Six posts round the chamber of a benchtop centrifuge, 12,000 a year, tie a rolled steel burst guard and the ring above it to the base plate. Each stands between the 6 mm base plate and the 6 mm ring, whose facing surfaces are 172 mm apart, on an axis 6 mm outside the guard's 166 mm radius; both plates have 6.6 mm holes on that axis, the ring's countersunk so that nothing stands above it. The ring also carries the lid's hinge: 100 N pushed rearward on the open lid, 578 mm above the base, lifts the front two posts, 288 mm ahead of the rearmost, with 100 x 578 / 288 = 200 N together, and the air around them is damp.

The posts must join three steel parts, so they are S235 bar: it welds readily to the guard. Each is sawn to 172 mm, the full gap, and so sets the ring's height over the base.

At 12 mm diameter, the bar touches the guard along its whole length, which gives the weld a straight line to follow. It also leaves 3 mm of wall round an M6 thread at each end. The pull of about 100 N a post is small for M6.

The threads are 14 mm long in holes drilled 18 mm deep. A 16 mm screw through a 6 mm plate enters by 10 mm, so it clamps before it reaches the thread's end. The ends are tapped after welding, so that the heat cannot pull the threads out of place. Zinc plating comes last and covers the welds.

The part in build123d (millimetres):

```python
"""Pillar."""

from build123d import *

LOW = (Align.CENTER, Align.CENTER, Align.MIN)
CUT = Mode.SUBTRACT
TAP_DRILL = {3: 2.5, 4: 3.3, 6: 5, 8: 6.8}
WALL = 3
DECK = 225
BASE, BASE_T = 44, 6  # top of the steel base
GUARD_TOP = DECK - WALL - BASE_T
PILLAR_D = 12
PILLAR_L, PILLAR_TAP = GUARD_TOP - BASE, (6, 14, 18)  # size, thread's length, hole's depth


def outline(*corners):
    """A face through corners (u, v) or (u, v, radius)."""
    with BuildSketch() as s:
        Polygon(*[c[:2] for c in corners], align=None)
        for u, v, r in (c for c in corners if len(c) == 3):
            fillet(s.vertices().sort_by_distance((u, v, 0))[0], r)
    return s.sketch


def turned(*corners):
    """A body of revolution about Z from corners (r, z) or (r, z, radius)."""
    with BuildPart() as p:
        with BuildSketch(Plane.XZ):
            add(outline(*corners))
        revolve(axis=Axis.Z)
    return p.part


def blind_thread(d, length, depth):
    core = TAP_DRILL[d]
    return turned((0, 0), (d / 2, 0), (d / 2, length), (core / 2, length), (core / 2, depth), (0, depth + 0.3 * core))


with BuildPart() as p:
    Cylinder(PILLAR_D / 2, PILLAR_L, align=LOW)
    with Locations(Location(), Pos(0, 0, PILLAR_L) * Rot(180, 0, 0)):
        add(blind_thread(*PILLAR_TAP), mode=CUT)

result = p.part
```
